The steering of a camera car turns on short screwed pivots: four at the front hubs and two at the link between the steering cranks. In each, one piece is screwed tight while its neighbour must swing freely round the screw. Design the bush between them.

- Screw: M4 with a button head, driven into nylon; it clamps the bush against the nylon face.
- Swinging piece: 5 mm thick, with a reamed 6.1 mm hole. It is nylon at the hubs and aluminium at the link.
- At the lower pivot of each hub the outer end lies in a 9.6 mm wide recess.
- Swing: up to 33° each way.
- Radial load: up to 150 N, at a front hub in a hard bend.
- Water and grit, with no regular greasing.
- 72 a year.

The screw must be tight and the joint free. The bush therefore carries the clamping force past the swinging piece: it is 5.4 mm long under its flange, against 5 mm of thickness, which leaves 0.4 mm of end play.

It is 6 mm across, in the 6.1 mm hole. 150 N on 6 × 5 mm gives 5 MPa, which nylon bears in slow swinging. A 4.1 mm bore passes the M4 screw and leaves a wall of almost 1 mm.

The flange is 9 mm across and 0.6 mm thick. It keeps the swinging piece on and still fits the recess. The other end has a 0.3 mm chamfer, so that it slips into the hole.

I turn and drill it from 303 stainless bar. This steel cuts easily and does not rust in the joint.

The part in build123d (millimetres):

```python
"""Pivot bush."""

from build123d import *

BUSH_D, BUSH_LENGTH, BUSH_FLANGE = 6, 5.4, (9, 0.6)


def outline(points, plane=Plane.XY):
    """A closed figure through corners (u, v); a third number rounds that corner."""
    with BuildSketch(plane) as figure:
        Polygon(*[p[:2] for p in points], align=None)
        for u, v, *radius in points:
            if radius:
                fillet(figure.vertices().sort_by_distance((u, v, 0))[0], radius[0])
    return figure.sketch


def section(points):
    """The half section (radius, z) of a piece that is round about z."""
    return outline(points, Plane.XZ)


BUSH = [(2.05, 0), (BUSH_D / 2 - 0.3, 0), (BUSH_D / 2, 0.3), (BUSH_D / 2, BUSH_LENGTH), (BUSH_FLANGE[0] / 2, BUSH_LENGTH), (BUSH_FLANGE[0] / 2, BUSH_LENGTH + BUSH_FLANGE[1]), (2.05, BUSH_LENGTH + BUSH_FLANGE[1])]
profile = BUSH

with BuildPart() as piece:
    revolve(section(profile), Axis.Z)

result = piece.part
```
